Each glass pane in an air shower's doors rests against fixed strips on its outer side, and this is the upright one. The window in the 30 mm thick stainless leaf is 624 × 880 mm; the 5 mm pane stops 3 mm short of the edges and sits in a rubber channel that fills the middle 10 mm of the thickness, which leaves the outermost 10 mm for the strip. Someone leaning on the glass with 500 N puts about 150 N on each upright, the horizontal strips fit between the uprights, and the face is visible and wiped with alcohol. We need 1600 a year.

The leaf leaves a depth of 10 mm, and a strip 10 mm wide covers the pane's edge by 10 − 3 = 7 mm. So a 10 × 10 mm section fits both ways.

I choose 304 tube with a 1 mm wall. The strip never comes off, so no screws pass through it and it needn't be solid. At full length the tube weighs about 0.24 kg, against 0.69 kg for bar. Its thin wall can be TIG tacked to the leaf, and those tacks carry the 150 N in shear.

The piece is sawn square, and is 879 mm long, the window's height less 1 mm of play. The horizontal strips then butt against its sides, and nobody has to cut small mitres. There are no holes or other work. The tube's own rounded corners are easy to wipe.

The leaf is welded before the strip goes in, so at the window's full 880 mm a strip 0.5 mm too long or a window 0.5 mm too low would keep it out. The 1 mm of play covers the two together; once the strip is tacked, silicone closes the gap at its ends.

The part in build123d (millimetres):

```python
"""Outer upright bead."""

from build123d import *

CEILING = 2040
FRAME_W = 30
DOOR_GAP = 3
LEAF_LOW, LEAF_TOP = 57, CEILING - FRAME_W - DOOR_GAP
BOTTOM_RAIL = 50
LOCK_RAIL = 80
TOP_RAIL = 60
LIGHT_H = (LEAF_TOP - LEAF_LOW - BOTTOM_RAIL - LOCK_RAIL - TOP_RAIL) / 2
BEAD = 10
BEAD_T = 1
BEAD_PLAY = 1  # lets it into the welded leaf


def tube(w, h, wall):
    with BuildSketch(mode=Mode.PRIVATE) as section:
        RectangleRounded(w, h, 1.5 * wall)
        RectangleRounded(w - 2 * wall, h - 2 * wall, 0.5 * wall, mode=Mode.SUBTRACT)
    return section.sketch


length = LIGHT_H - BEAD_PLAY

with BuildPart() as bead:
    extrude(Plane.YZ * tube(BEAD, BEAD, BEAD_T), amount=length / 2, both=True)

result = bead.part
```
